- Fixed housing that carries a ball robot's swinging turret and its swing selector. 4,000 a year.
- Datum: turret axis on the base's flat top; x right, y rear, z up.
- Base: 22 mm hole on the axis; screws from below at (±66, 7), (-66, -83), (16.3, -79.5).
- Two turret bushes, 16 mm outside, 5.7 long; flange seats at z = 38 and -8. Load 50 N down, 3.5 N m tilting.
- The swing link's shoulder runs at z = 24.2. Its 5 mm pin slides along y = -20 from x = 21 to 44 and must be free by ±8 mm in y at x = 56.
- Selector: 11 mm journal at (47.5, -62.5), end stops 139° apart. Its slider hangs at (-29, -57.5) and (17, -57.5), z = 3. Its detent, a spring of 1.6 mm wire, is screwed on at (0, -48), z = 8.3, and backed at (21, -45).
- Link cover, on top: screws from below at (42, -35) and (66, -35).
- Three 9.5 mm cable holes at x = -26; y = -48, -33, -6.
- Front: infrared window, 17 x 16 mm; its board screws at (±7.5, -61), z = 16.

Nearly everything here hangs from one roof, so I mould an ABS box, open below: 151 x 108 x 24 mm, walls 2.5 mm. The bosses, pegs and stop fins under it are formed by the core, which draws downward.

The turret's boss is 22 mm across and runs through the roof and the base's hole. The bushes press in 0.08 mm tight. Their middles are 40 mm apart, so 3.5 N m puts 87 N on each. The lower one has the longer lever: just under the roof it bends the boss to at most 87 x 27 / 819 = 2.9 MPa. Ribs tie it to the roof.

The roof's top at 24 mm leaves 0.2 mm under the link's shoulder. The pin's slot runs straight for 2.5 mm past x = 44, then opens in a V, which frees the pin for its whole stroke and leads it back when the selector returns.

Two pegs with pilot holes carry the slider. The front wall has a notch, open at the rim, with guides behind it, so the window slides in and needs no side action in the mould.

The model, in CadQuery:

```python
"""Deck. x and y are the brief's; the base's flat top, the brief's z = 0, lies at z = 72 here."""

import math
import cadquery as cq


def polar(origin, radius, angle):
    return origin[0] + radius * math.cos(math.radians(angle)), origin[1] + radius * math.sin(math.radians(angle))


def mirrored(*places):
    return [(side * x, y) for x, y in places for side in (-1, 1)]


WALL = 2.5
DRAFT = 1
FINE = 0.6
BOSS = 7
PILOT = 2.3
CLEAR = 3.2
SMALL_BOSS = 5
SMALL_PILOT = 1.75
BASE_H = 72
DECK_X, DECK_Y, DECK_TOP = 75.5, (-92, 16), 96
DECK_UNDER = DECK_TOP - WALL
DECK_SCREWS = [(-66, 7), (66, 7), (-66, -83), (16.3, -79.5)]
DIAL_PAD, DIAL_RISE = (20, 73, -89.5, -43), 1.2
GROMMETS = [(-26, -48), (-26, -33), (-26, -6)]
GROMMET_HOLE = 9.5
EYE_W = 17
EYE_H = 16
RECEIVER_AT = (0, -70)
RECEIVER_Z = 88
RECEIVER_HOLES = mirrored((7.5, -9))
POST_D, POST_TOP, POST_BOTTOM = 22, 110, 64
LEVER_AT = (47.5, -62.5)
LEVER_WAY = -56
STOPS = (76, 39, 0, -63)  # the lever's turn to positions 0, 1, 2 and 3
SELECTOR_Z, SELECTOR_T, SELECTOR_R, SELECTOR_D = 78, 3, 13.5, 11
THROW = 21.5
THROW_WAY = -125
ARM_W = 8
STOP_FIN = (3, 7)
WIRE_D = 1.6
WIRE_EYE = 2.4
DETENT_AT = (0, -48)
DETENT_PEG = 21
SLIDER_Z = 75.2
SLIDER_PLAY = 0.2
GUIDE_X = (-29, 17)
GUIDE_Y = -57.5
GUIDE_D = 5
GUIDE_FIN = (1.2, 8)
GUIDES = [(x, GUIDE_Y) for x in GUIDE_X]
ANCHOR_X, ANCHOR_D, ANCHOR_PLAY, ANCHOR_DWELL, FREE_STROKE = 30, 5, 0.2, 2.5, (-7.9, 8.3)
THROW_AT = polar(LEVER_AT, THROW, THROW_WAY)
SHIFTS = [polar(LEVER_AT, THROW, THROW_WAY + turn)[0] - THROW_AT[0] for turn in STOPS]
SLIDE = (LEVER_AT[0] - THROW - THROW_AT[0], SHIFTS[0])  # position 3 lies just past the dead centre
COVER_SCREWS = [(42, -35), (66, -35)]  # beside the slider
POST_BUSH, POST_SEAT, POST_PRESS = (12.12, 16, 5.7, 21), 6, 0.08  # bore, outside, length, flange; depth of its seat; interference
BUSH_KEY = (2, 0.9, 2)
SLIP = 0.15  # play of a moulded seat
SHAFT_AT = (0, 62)
MODULE = 0.8
WHEEL_TEETH = 47
PINION_TEETH = 16
SWING_TEETH = 22
CRANK_TEETH = 20


def meshed(centre, teeth, way, other):
    """Centre of a gear with `other` teeth that meshes, toward `way`, with the given one."""
    return polar(centre, MODULE * (teeth + other) / 2, way)


IDLER = meshed(SHAFT_AT, SWING_TEETH, -23, WHEEL_TEETH)
CRANK_AT = meshed(IDLER, PINION_TEETH, -45, CRANK_TEETH)
CRANK_WAY = 0
CRANK_R = 7.5
LINK_L = 62.5
CRANK_PIN = polar(CRANK_AT, CRANK_R, CRANK_WAY)
LINK_WAY = -math.degrees(math.acos((ANCHOR_X - CRANK_PIN[0]) / LINK_L))
ANCHOR = polar(CRANK_PIN, LINK_L, LINK_WAY)
ORIGIN = [(0, 0)]


def centred(size, grow=0, at=(0, 0)):
    return at[0] - size[0] / 2 - grow, at[0] + size[0] / 2 + grow, at[1] - size[1] / 2 - grow, at[1] + size[1] / 2 + grow


def inset(box, by):
    return box[0] + by, box[1] - by, box[2] + by, box[3] - by


def pad(box, z0, z1, draft=DRAFT, r=0):
    """Extrudes the rectangle (x0, x1, y0, y1) from z0 to z1, narrowing by the draft."""
    x0, x1, y0, y1 = box
    outline = cq.Sketch().rect(x1 - x0, y1 - y0)
    if r:
        outline = outline.vertices().fillet(r)
    plane = cq.Workplane("XY", origin=((x0 + x1) / 2, (y0 + y1) / 2, z0))
    return plane.placeSketch(outline).extrude(z1 - z0, taper=draft)


def posts(places, d, z0, z1, draft=DRAFT):
    """Round bosses, d across at z0, narrowing toward z1 by the draft."""
    high = abs(z1 - z0)
    tip = d / 2 - high * math.tan(math.radians(draft))
    cone = cq.Solid.makeCone(d / 2, tip, high, cq.Vector(0, 0, z0), cq.Vector(0, 0, z1 - z0))
    return cq.Workplane("XY").pushPoints(places).eachpoint(lambda loc: cone.moved(loc))


def lead_in(places, d, z, way, size=0.4):
    """Chamfers the mouth of a bore at z that runs on toward `way`."""
    return posts(places, d + 2 * size, z, z + way * (size + 0.05), 45)


def pilots(places, z0, z1, small=False):
    """Cored holes for thread-forming screws."""
    return posts(places, (SMALL_PILOT if small else PILOT) + 0.1, z0, z1, FINE)


def screw_bosses(body, places, root, tip, depth=10, small=False):
    """Bosses from a wall at root to tip, each with its pilot hole."""
    way = math.copysign(1, root - tip)
    bosses = posts(places, (SMALL_BOSS if small else BOSS) - 0.6, tip, root + way * 0.5, -FINE)
    return body.union(bosses).cut(pilots(places, tip, tip + way * depth, small))


def receiver_holes():
    return [(RECEIVER_AT[0] + x, RECEIVER_AT[1] - y) for x, y in RECEIVER_HOLES]


def stop_fins(z0, z1):
    """Two fins that the selector's arm meets end on, at positions 0 and 3."""
    (thick, long), reach = STOP_FIN, SELECTOR_R + 3.5
    fins = []
    for turn, side in ((STOPS[0], 1), (STOPS[3], -1)):
        beside = sorted(side * (ARM_W / 2 - 0.13 + k * long) for k in (0, 1))  # the draft opens it to the arm's side
        fin = pad((reach - thick / 2, reach + thick / 2, *beside), z0, z1, FINE)
        fins.append(fin.rotate((0, 0, 0), (0, 0, 1), THROW_WAY + turn).translate((*LEVER_AT, 0)))
    return fins


def anchor_slot(z0, z1, grow=0, draft=0):
    """A slot along x; clear of position 1 it opens in an even V to the link's whole stroke at position 0, where the turret stays still."""
    y, wide = ANCHOR[1], ANCHOR_D + ANCHOR_PLAY + 2 * grow
    vee = [(ANCHOR_X + SHIFTS[1] + ANCHOR_DWELL, y), *((ANCHOR_X + SHIFTS[0], y + stroke) for stroke in FREE_STROKE)]
    start, end = ANCHOR_X + SLIDE[0] - 0.3, vee[0][0]
    opening = (
        cq.Workplane("XY", origin=(0, 0, z0))
        .polyline(vee)
        .close()
        .offset2D(wide / 2 + 0.1, "arc")
        .extrude(z1 - z0, taper=draft)
    )
    straight = (
        cq.Workplane("XY", origin=((start + end) / 2, y, z0))
        .slot2D(end - start + wide, wide)
        .extrude(z1 - z0, taper=draft)
    )
    return opening, straight


outline, dial = (-DECK_X, DECK_X, *DECK_Y), DECK_TOP + DIAL_RISE
front = DECK_Y[0] + WALL

deck = pad(outline, BASE_H, DECK_TOP, r=3).faces(">Z").edges().fillet(1.5)
deck = deck.cut(pad(inset(outline, WALL), BASE_H, DECK_UNDER, r=1))
deck = deck.union(pad(DIAL_PAD, DECK_TOP, dial, 15, r=1))
for turn in STOPS:  # the dial's four ticks
    way = LEVER_WAY + 180 + turn
    tick = cq.Workplane("XY", origin=(*polar(LEVER_AT, (12.5 + 16) / 2, way), dial))
    deck = deck.cut(tick.slot2D(16 - 12.5 + 1.1, 1.1, way).extrude(-0.4))

# the post's boss, with a seat for a bush at each end
deck = deck.union(posts(ORIGIN, POST_D, DECK_TOP, POST_TOP, FINE))
deck = deck.union(posts(ORIGIN, POST_D, DECK_UNDER, POST_BOTTOM, FINE))
for rib in ((-1, 1, -34, -9), (-1, 1, 9, DECK_Y[1] - 1.5), (-18, -9, -1, 1), (9, 16, -1, 1)):
    deck = deck.union(pad(rib, DECK_UNDER, BASE_H + 0.3, FINE))
deck = deck.cut(posts(ORIGIN, POST_BUSH[1] - 1, POST_TOP, POST_BOTTOM, FINE))
seat, (key_wide, key_high, key_long) = POST_BUSH[1] - POST_PRESS, BUSH_KEY
for mouth, way in ((POST_TOP, -1), (POST_BOTTOM, 1)):
    deck = deck.cut(posts(ORIGIN, seat, mouth, mouth + way * POST_SEAT, FINE))
    deck = deck.cut(lead_in(ORIGIN, seat, mouth, way))
    keyway = (0, seat / 2 + key_high, -key_wide / 2 - SLIP, key_wide / 2 + SLIP)  # on +x
    deck = deck.cut(pad(keyway, mouth, mouth + way * (key_long + 0.3), 0))
deck = screw_bosses(deck, DECK_SCREWS, DECK_UNDER, BASE_H, 20)
deck = screw_bosses(deck, receiver_holes(), DECK_UNDER, RECEIVER_Z, 6, small=True)

# selector: journal, stops, the detent's boss and the fin that backs it
deck = deck.union(posts([LEVER_AT], SELECTOR_D + 5, DECK_UNDER, SELECTOR_Z + SELECTOR_T + 0.2, FINE))
deck = deck.cut(posts([LEVER_AT], SELECTOR_D + 0.4, SELECTOR_Z + SELECTOR_T, dial, FINE))
for fin in stop_fins(DECK_UNDER + 0.5, SELECTOR_Z + 0.3):
    deck = deck.union(fin)
backing = centred((2.4, 9), at=(DETENT_PEG, DETENT_AT[1] + WIRE_EYE + WIRE_D / 2 + 4.4))
deck = deck.union(pad(backing, DECK_UNDER + 0.5, SELECTOR_Z + 0.3, FINE))
deck = screw_bosses(deck, [DETENT_AT], DECK_UNDER, SELECTOR_Z + (SELECTOR_T + WIRE_D) / 2, 12)

# the slider's two pegs, and the slot for the link's anchor
fin_root, fin_tip = DECK_UNDER + 0.5, SLIDER_Z + WALL + SLIDER_PLAY
fin_grow = (fin_root - fin_tip) * math.tan(math.radians(FINE))
for at in GUIDES:
    peg = posts([at], GUIDE_D, SLIDER_Z - SLIDER_PLAY, DECK_UNDER + 0.5, -FINE)
    deck = deck.union(peg.faces("<Z").edges().chamfer(0.3))
    deck = deck.union(pad(centred(GUIDE_FIN, fin_grow, at), fin_root, fin_tip, FINE))
deck = deck.cut(pilots(GUIDES, SLIDER_Z - SLIDER_PLAY, DECK_UNDER - 1, True))
for opening in (*anchor_slot(DECK_TOP, DECK_UNDER), *anchor_slot(DECK_TOP, DECK_TOP - 0.45, 0.4, 45)):
    deck = deck.cut(opening)
for places, d in ((COVER_SCREWS, CLEAR), (GROMMETS, GROMMET_HOLE)):
    deck = deck.cut(cq.Workplane("XY", origin=(0, 0, DECK_UNDER)).pushPoints(places).circle(d / 2).extrude(WALL))

# notch and two guides for the receiver window
for side in (-1, 1):
    for near, y0 in ((11.8, front - 1), (9.3, front + 3)):
        x0, x1 = sorted((side * near, side * 13.8))
        deck = deck.union(pad((x0, x1, y0, front + 5), DECK_UNDER, BASE_H + 3, FINE))
deck = deck.cut(pad((-EYE_W / 2 - 0.4, EYE_W / 2 + 0.4, DECK_Y[0] - 1, front + 1), BASE_H, BASE_H + EYE_H + 0.3))

result = deck
```
